An upright panel is wanted on each side of a stack of two drawers, to carry their slides and the shelf above.

- Floor and shelf are 240 mm apart. Either may be housed to a depth of 6 mm.
- The two panels' inner faces are 474 mm apart. Outside each there are 54 mm to the next wall.
- From front to rear there are 383 mm, between a front strip and the cabinet's back.
- Each slide is 27 mm high and 350 long, and starts at the panel's front edge. Its 4 x 12 mm screws pass a 1 mm rail, 37, 165 and 325 mm from that edge. The slides' middle lines are 61.5 and 178.5 mm above the floor.
- A full drawer weighs 8.3 kg, of which 5.1 are its contents, and opens 245 mm.
- The shelf carries 25 kg.
- 600 panels a year, for a heated room.

The slides need a flat face that keeps its distance from the opposite one, so I use 18 mm plywood. The panel is 383 long and 252 high: the 240 opening plus 6 in each housing, where it is glued.

Each slide carries about 41 N. Fully open, the drawer's middle is some 70 mm in front of the panel, so the front screw takes about 41 x (70 + 325) / 288 = 56 N and the rear one pulls the other way. That is light work for 4 mm screws.

The six pilots are 2.8 mm across and 12 deep, which leaves 6 mm of board behind them. The slide lines lie 58.5 above and below the panel's middle. Turned over, the left panel becomes the right one, so one program on the router makes both.

The part in CadQuery (millimetres):

```python
"""Drawer case side. z = 0 is the middle of its height, 120 above the floor; y = 0 is its front edge, x = 0 the face for the slides."""

import cadquery as cq

DEPTH = 500
PLY = 18
BACK_PLY = 12
HOUSED = 6
BACK_Y = DEPTH - BACK_PLY
SLIDE_SCREW = (4, 12)
PILOT = {3: 2.1, 3.5: 2.5, 4: 2.8, 5: 3.5}
NEST_Y = 85
DRAWER_GAP, DRAWER_LIFT = 2, 6
FRONT_H, FRONT_T = 115, 20
NEST_H = DRAWER_LIFT + 2 * (FRONT_H + DRAWER_GAP)
DRAWER_ZS = (DRAWER_LIFT + FRONT_H / 2, NEST_H - DRAWER_GAP - FRONT_H / 2)
NEST_L = BACK_Y - NEST_Y - FRONT_T
SLIDE_WALL = 1
CASE_RAIL_HOLES = (37, 165, 325)
SLIDE_Z = (NEST_H - sum(DRAWER_ZS)) / 2  # from a drawer's middle; so both sides of the drawer case are alike


def pilot_holes(body, points, screw, through):
    """Pilot holes for a wood screw that has come through another piece."""
    return body.pushPoints(points).circle(PILOT[screw[0]] / 2).cutBlind(screw[1] - through + 1)


side = cq.Workplane("YZ").box(NEST_L, NEST_H + 2 * HOUSED, PLY, centered=(False, True, False))
side = pilot_holes(
    side,
    [(y, z + SLIDE_Z - NEST_H / 2) for y in CASE_RAIL_HOLES for z in DRAWER_ZS],
    SLIDE_SCREW,
    SLIDE_WALL,
)

result = side
```
